In a vertical fine-feed slide, this is the moving piece between two rows of balls, and everything below hangs on it. Take the piston's axis and the slider's lower end as datum. The piston screws in by an M6.5 x 0.5 thread 4 mm long and pushes with up to 25 N; it works in a 9 mm round bore, reached through a slot 9 mm wide whose wall ends 9.3 mm from the axis. Two hardened rails, 25 x 3.4 x 1.6 mm, are bonded with their backs 7.1 mm apart, centred 12.3 mm from the axis, in a channel 12.4 mm wide. The hanging bracket's face lies 19 mm from the axis, with a 2 mm dowel at 3.25 mm and M2 screws at 7.65 and 12.95 mm, each reaching 4.3 mm in. An end cap, 12 x 6.2 x 1.5 mm, closes each end with an M1.6 screw 12.8 mm from the axis. The hanging weight is about 2.2 N. Indoor use, 300 a year.

Little weight and accurate grooves matter here, so I mill it from aluminium 6061 and anodise it black. The body is 25 mm long and 11 mm wide, which leaves 0.7 mm a side in the channel. Its face toward the piston is 9.6 mm from the axis, 0.3 mm clear of the slot's wall.

The lug that carries the piston is 4 mm thick and 8.4 mm wide. Its end is round, because it runs inside the 9 mm bore. At 25 N its root bends with 25 × 9.6 = 240 N mm, about 12 MPa.

The rail grooves are 3.44 mm high, which leaves 0.04 mm for the bonding compound. The face toward the bracket is left thick, 9.4 mm from the piston's side, so the M2 threads and the reamed dowel hole have solid metal. At the upper end a 1.5 mm lip of this thick part covers the cap's edge.

CAD program (FreeCAD, mm):

```python
"""Z slider. x runs up, from 8.25 at the slider's lower end; the piston's axis lies at y = 0, z = 5, and the bracket's face looks to -z."""

import math
import FreeCAD as App
import Part
from FreeCAD import Vector

COARSE = {1.6: 0.35, 2: 0.4, 2.5: 0.45, 3: 0.5, 4: 0.7, 5: 0.8}
DRILL_POINT = 140
DOWEL_D = 2
DOWEL_L = 5
DOWN = Vector(0, 0, -1)
RIGHT = Vector(1, 0, 0)
LEFT = Vector(-1, 0, 0)
AXIS_Z = 5
BALL_Y = 5.85
BALL_Z = -7.3
RAIL_T = 1.6
RAIL_H = 3.4
RAIL_GAP = 1.4
RAIL_PLAY = 0.04
SLIDER_X0, SLIDER_L, SLIDER_W, SLIDER_TOP, SLIDER_FACE, Z_SLIDER_FACE = 8.25, 25, 11, -4.6, -11, -14
LUG_L = 4
LUG_W = 8.4
LUG_R = 1.5
PISTON_THREAD = 6.5
CAP_T = 1.5
SMALL = 1.6
SHORT_L = 4
CAP_SCREW_Z = -7.8
SLIDER_X1 = SLIDER_X0 + SLIDER_L
RAIL_REACH = RAIL_GAP / 2 + RAIL_T  # from the balls' centres to a rail's back
BRACKET_T = 5.7
BRACKET_SCREW = 2
BRACKET_SCREW_L = 10
BRACKET_SCREW_Z = (16.4, 21.7)
BRACKET_DOWEL_Z, DOWEL_SEAT = 12, 2.5
Z_RISE = 0.5


def bore(at, out, d, depth, pilot, pilot_depth):
    """A hole at `at` whose mouth looks along `out`. depth is that of the full diameter, or of the thread."""
    into = out * -1
    point = cone_height(pilot, DRILL_POINT)
    return Part.makeCylinder(d / 2, depth, at, into).multiFuse([
        Part.makeCylinder(pilot / 2, pilot_depth - depth, at + into * depth, into),
        Part.makeCone(pilot / 2, 0, point, at + into * pilot_depth, into),
    ])


def cone_height(d, angle):
    return d / 2 / math.tan(math.radians(angle / 2))


def tapped(at, out, d, grip):
    """A blind thread for a screw that enters by grip."""
    lead = COARSE[d]
    depth = round(grip + 1.6 * lead, 2)
    return bore(at, out, d, depth, round(d - lead, 2), depth + 1.6 * lead)


def reamed(at, out, d, depth):
    return bore(at, out, d, depth, round(d - 0.2, 1), depth + 0.6)


def block(xs, ys, zs):
    """A box between two x, two y and two z."""
    sizes = [abs(b - a) for a, b in (xs, ys, zs)]
    return Part.makeBox(*sizes, Vector(min(xs), min(ys), min(zs)))


def both(width):
    return (-width / 2, width / 2)


GROOVE_Z = (BALL_Z - (RAIL_H + RAIL_PLAY) / 2, BALL_Z + (RAIL_H + RAIL_PLAY) / 2)
SLIDER_BORES = [Part.makeCylinder(PISTON_THREAD / 2, LUG_L, Vector(SLIDER_X0, 0, AXIS_Z), RIGHT),
                *[tapped(Vector(x, 0, CAP_SCREW_Z), out, SMALL, SHORT_L - CAP_T) for x, out in ((SLIDER_X0, LEFT), (SLIDER_X1, RIGHT))]]
Z_SLIDER_BORES = [*[tapped(Vector(z - Z_RISE, 0, Z_SLIDER_FACE), DOWN, BRACKET_SCREW, BRACKET_SCREW_L - BRACKET_T) for z in BRACKET_SCREW_Z],
                  reamed(Vector(BRACKET_DOWEL_Z - Z_RISE, 0, Z_SLIDER_FACE), DOWN, DOWEL_D, DOWEL_L - DOWEL_SEAT)]

# the lug, with some height to spare for its round top
lug_top = AXIS_Z + LUG_W / 2
lug = block((SLIDER_X0, SLIDER_X0 + LUG_L), both(LUG_W), (SLIDER_TOP, lug_top + 1))
lug = lug.makeFillet(LUG_R, [e for e in lug.Edges if e.BoundBox.ZLength > 1])

# the lug's round top
outline = Part.makePolygon([Vector(SLIDER_X0, y, z) for y, z in (
    (LUG_W / 2, AXIS_Z),
    (SLIDER_W / 2, AXIS_Z),
    (SLIDER_W / 2, lug_top + 2),
    (-SLIDER_W / 2, lug_top + 2),
    (-SLIDER_W / 2, AXIS_Z),
    (-LUG_W / 2, AXIS_Z),
)])
arc = Part.Arc(Vector(SLIDER_X0, -LUG_W / 2, AXIS_Z),
               Vector(SLIDER_X0, 0, lug_top),
               Vector(SLIDER_X0, LUG_W / 2, AXIS_Z)).toShape()
lug = lug.cut(Part.Face(Part.Wire(outline.Edges + [arc])).extrude(Vector(LUG_L, 0, 0)))

slider = lug.fuse(block((SLIDER_X0, SLIDER_X1), both(SLIDER_W), (Z_SLIDER_FACE, SLIDER_TOP))).removeSplitter()
for side in (1, -1):
    slider = slider.cut(block((SLIDER_X0, SLIDER_X1), (side * (BALL_Y - RAIL_REACH), side * SLIDER_W), GROOVE_Z))
# a lip that covers the cap's edge
slider = slider.fuse(block((SLIDER_X1, SLIDER_X1 + CAP_T), both(SLIDER_W), (Z_SLIDER_FACE, SLIDER_FACE))).removeSplitter()
for room in SLIDER_BORES + Z_SLIDER_BORES:
    slider = slider.cut(room)

result = slider.removeSplitter()
Part.show(result)
```
